- Front half of the display housing on a children's leg trainer.
- Datum: the seam with the rear half, z toward the child, x right, y up.
- Seam outline 264 x 186 mm: side arcs of 80 mm radius about x ±52, y −3, flat bottom, crown at y 103. The rear half has a lip 2.5 high, 1.4 to 2.5 inside the outline.
- Rear half's 2.9 mm thread-forming screws at (±86, −57) and (±92, 48), seats at z 24.
- Circuit board: front at z 27, same screw type at (±67, ±61) and (±95, 22).
- Display: front at z 37, visible area 115 x 85. Window pane 118.4 x 87.4 x 2.
- Keys: six of 23 x 20 with their inner edges at y ±47.5, two above at x −46 and −17, four below at x ±46 and ±17; one 30 mm round at (90, −4); one 23 x 9 at (85, −38).
- A 0.5 mm label sheet covers the face.
- Knocks, wiping with disinfectant.
- 600 a year.

This piece has a curved skin, ten screw posts, a window seat and eight key openings. Moulding gives them all in one shot, which justifies a tool even at 600 a year. PC-ABS is tough enough for knocks; its resistance to the disinfectant is to be tested.

The wall is 2.5 mm, with the face's outside at z 42. The sides start at 2 degrees from the seam and curve inward, so the piece is widest at the seam and leaves the mould without slides. A rebate inside the rim takes the rear half's lip with 0.15 mm of play.

The pane drops in from the front with 0.3 mm a side, on a ledge 1.5 mm thick whose opening is the visible 115 x 85. The ledge's back is at z 38, 1 mm clear of the display. A recess 0.5 mm deep brings the label sheet flush. Key openings have 0.2 mm of play all round. The posts have 1 degree of draft and cored holes for thread-forming screws, so they need no inserts.

The model, in FreeCAD:

```python
"""Console front."""

import math
import FreeCAD as App
import Part
from FreeCAD import Vector

BOARD_T = 1.6
CONSOLE_FRONT = 42
CONSOLE_WALL = 2.5
CONSOLE_SIDE, CONSOLE_SIDE_R, CONSOLE_TOP = (52, -3), 80, 103  # centre and radius of the side arcs; height of the crown
FRONT_CROWN, CONSOLE_EDGE, PANEL_INSET, PANEL_T = 4, 7, 10.5, 0.5
LIP = (1.1, 2.5)
SCREEN = (115, 85)
WINDOW = (119, 88)
LEDGE = (122, 91)
LEDGE_T = 1.5
SOFT_KEY = (23, 20)
SOFT_KEY_Y = 47.5
STOP_KEY_D = 30
FOOT_KEY = (23, 9)
SOFT_KEYS = [(-46, 1), (-17, 1), (-46, -1), (-17, -1), (17, -1), (46, -1)]
STOP_KEY_AT = (90, -4)
FOOT_KEY_AT = (85, -38)
KEY_PLAY = 0.2
CONSOLE_BOARD_Z = 25.4
CONSOLE_BOARD_HOLES = [(x, y) for x in (-67, 67) for y in (-61, 61)] + [(-95, 22), (95, 22)]
CONSOLE_SCREWS = [(-86, -57), (86, -57), (-92, 48), (92, 48)]
WELL_TOP = 24
sin, cos, tan = (lambda a, f=f: f(math.radians(a)) for f in (math.sin, math.cos, math.tan))

Z_AXIS = Vector(0, 0, 1)
CROWN_RISE = CONSOLE_TOP - CONSOLE_SIDE_R - CONSOLE_SIDE[1]
CROWN_DROP = (CONSOLE_SIDE[0] ** 2 - CROWN_RISE ** 2) / (2 * CROWN_RISE)  # from the side arcs' centres down to the crown's
MEET_ANGLE = math.degrees(math.atan2(CROWN_DROP, CONSOLE_SIDE[0]))  # where the side arcs meet the crown


def polar(radius, angle):
    return radius * cos(angle), radius * sin(angle)


def line(start, end):
    return Part.LineSegment(start, end).toShape()


def arc(start, middle, end):
    return Part.Arc(start, middle, end).toShape()


def short_arc(centre, start, end):
    """The shorter arc about centre from start to end."""
    toward = (start - centre) + (end - centre)
    toward.normalize()
    return arc(start, centre + toward * (start - centre).Length, end)


def half_section(points):
    """Half the section of a turned piece about z, from its (radius, z) corners."""
    corners = [Vector(r, 0, z) for r, z in points]
    return Part.Face(Part.makePolygon(corners + corners[:1]))


def rounded_box(size, height, radius, z):
    """A box centred on the z axis, standing on z, with its upright edges rounded."""
    width, length = size
    box = Part.makeBox(width, length, height, Vector(-width / 2, -length / 2, z))
    return box.makeFillet(radius, [e for e in box.Edges if e.BoundBox.ZLength > height / 2])


def console_rim(inset, z=0):
    """The console's outline that far inside its seam: a flat bottom, two side arcs and a crown."""
    (x, y), radius = CONSOLE_SIDE, CONSOLE_SIDE_R
    meet = polar(radius - inset, MEET_ANGLE)
    low_left, low_right = Vector(-x, y - radius + inset, z), Vector(x, y - radius + inset, z)
    top_left, top_right = Vector(-x - meet[0], y + meet[1], z), Vector(x + meet[0], y + meet[1], z)
    return Part.Face(Part.Wire([
        line(low_left, low_right),
        arc(low_right, Vector(x + radius - inset, y, z), top_right),
        arc(top_right, Vector(0, CONSOLE_TOP - inset, z), top_left),
        arc(top_left, Vector(-x - radius + inset, y, z), low_left),
    ]))


def console_body(inset=0):
    """The solid front of the console, or the room that far inside its skin; the side is crowned from the seam."""
    x, y = CONSOLE_SIDE
    low, top, core = y - CONSOLE_SIDE_R, CONSOLE_FRONT - inset, 20

    # the crowned side leaves the seam at 2 degrees and is rounded into the flat face
    start = Vector(-x, low + inset, 0)
    normal = Vector(0, cos(2), -sin(2))
    chord = Vector(0, FRONT_CROWN, top)
    radius = chord.dot(chord) / (2 * chord.dot(normal))
    centre = start + normal * radius
    edge = CONSOLE_EDGE - inset
    edge_z = top - edge
    edge_y = centre.y - math.sqrt((radius - edge) ** 2 - (edge_z - centre.z) ** 2)
    edge_centre = Vector(-x, edge_y, edge_z)
    edge_start = centre + (edge_centre - centre) * (radius / (radius - edge))
    edge_end = Vector(-x, edge_y, top)
    core_top, core_low = Vector(-x, low + core, top), Vector(-x, low + core, 0)
    side = Part.Face(Part.Wire([
        short_arc(centre, start, edge_start),
        short_arc(edge_centre, edge_start, edge_end),
        line(edge_end, core_top),
        line(core_top, core_low),
        line(core_low, start),
    ]))

    # carry the side around the rim
    pieces = [side.extrude(Vector(2 * x, 0, 0))]
    side = side.translated(Vector(2 * x, 0, 0))
    for pivot, angle in (
        (Vector(x, y, 0), 90 + MEET_ANGLE),
        (Vector(0, y - CROWN_DROP, 0), 180 - 2 * MEET_ANGLE),
        (Vector(-x, y, 0), 90 + MEET_ANGLE),
    ):
        pieces.append(side.revolve(pivot, Z_AXIS, angle))
        side = side.rotated(pivot, Z_AXIS, angle)
    body = console_rim(core).extrude(Vector(0, 0, top))
    return body.multiFuse(pieces).removeSplitter()


def soft_key_outline(grow=0):
    """Square toward the screen, round away from it."""
    width, length = SOFT_KEY
    half, low, high, r = width / 2 + grow, -grow, length - width / 2, 2
    return Part.Face(Part.Wire([
        line(Vector(-half + r, low, 0), Vector(half - r, low, 0)),
        short_arc(Vector(half - r, low + r, 0), Vector(half - r, low, 0), Vector(half, low + r, 0)),
        line(Vector(half, low + r, 0), Vector(half, high, 0)),
        arc(Vector(half, high, 0), Vector(0, high + half, 0), Vector(-half, high, 0)),
        line(Vector(-half, high, 0), Vector(-half, low + r, 0)),
        short_arc(Vector(-half + r, low + r, 0), Vector(-half, low + r, 0), Vector(-half + r, low, 0)),
    ]))


def stop_key_outline(grow=0):
    return Part.Face(Part.Wire([Part.makeCircle(STOP_KEY_D / 2 + grow)]))


def foot_key_outline(grow=0):
    r = FOOT_KEY[1] / 2 + grow
    x = (FOOT_KEY[0] - FOOT_KEY[1]) / 2
    return Part.Face(Part.Wire([
        line(Vector(-x, -r, 0), Vector(x, -r, 0)),
        arc(Vector(x, -r, 0), Vector(x + r, 0, 0), Vector(x, r, 0)),
        line(Vector(x, r, 0), Vector(-x, r, 0)),
        arc(Vector(-x, r, 0), Vector(-x - r, 0, 0), Vector(-x, -r, 0)),
    ]))


FACE_INSIDE = CONSOLE_FRONT - CONSOLE_WALL
BOARD_FRONT = CONSOLE_BOARD_Z + BOARD_T


def key_holes(grow, z=0):
    holes = []
    for x, s in SOFT_KEYS:
        place = App.Placement(Vector(x, s * SOFT_KEY_Y, z), App.Rotation(Z_AXIS, 90 - 90 * s))
        holes.append(soft_key_outline(grow).transformed(place.toMatrix()))
    holes.append(stop_key_outline(grow).translated(Vector(*STOP_KEY_AT, z)))
    holes.append(foot_key_outline(grow).translated(Vector(*FOOT_KEY_AT, z)))
    return holes


def screw_post(height, pilot=2.1):
    """A cored post down from z = 0 for a 2.9 thread-forming screw."""
    section = half_section([(0, 0.5), (3 + height * tan(1), 0.5), (3, -height), (pilot / 2 + height * tan(0.5), -height), (pilot / 2, -0.2), (0, -0.2)])
    return section.revolve(Vector(0, 0, 0), Z_AXIS, 360)


def window_pocket():
    return rounded_box(WINDOW, CONSOLE_WALL, 2, FACE_INSIDE)


front = console_body().cut(console_body(CONSOLE_WALL))
front = front.cut(console_rim(CONSOLE_WALL - LIP[0] - 0.15).extrude(Vector(0, 0, LIP[1] + 0.2)))
front = front.cut(console_rim(PANEL_INSET - 0.2, CONSOLE_FRONT).extrude(Vector(0, 0, -PANEL_T)))
front = front.cut(window_pocket())

# the ledge that the window lies on
ledge = rounded_box(LEDGE, LEDGE_T, 3.5, FACE_INSIDE - LEDGE_T)
ledge = ledge.cut(rounded_box(SCREEN, LEDGE_T, 1, FACE_INSIDE - LEDGE_T))
front = front.fuse(ledge).removeSplitter()

for hole in key_holes(KEY_PLAY, FACE_INSIDE):
    front = front.cut(hole.extrude(Vector(0, 0, CONSOLE_WALL)))

posts = []
for places, end in ((CONSOLE_BOARD_HOLES, BOARD_FRONT), (CONSOLE_SCREWS, WELL_TOP)):
    post = screw_post(FACE_INSIDE - end)
    posts += [post.translated(Vector(x, y, FACE_INSIDE)) for x, y in places]
front = front.multiFuse(posts).removeSplitter()

result = front
Part.show(result)
```
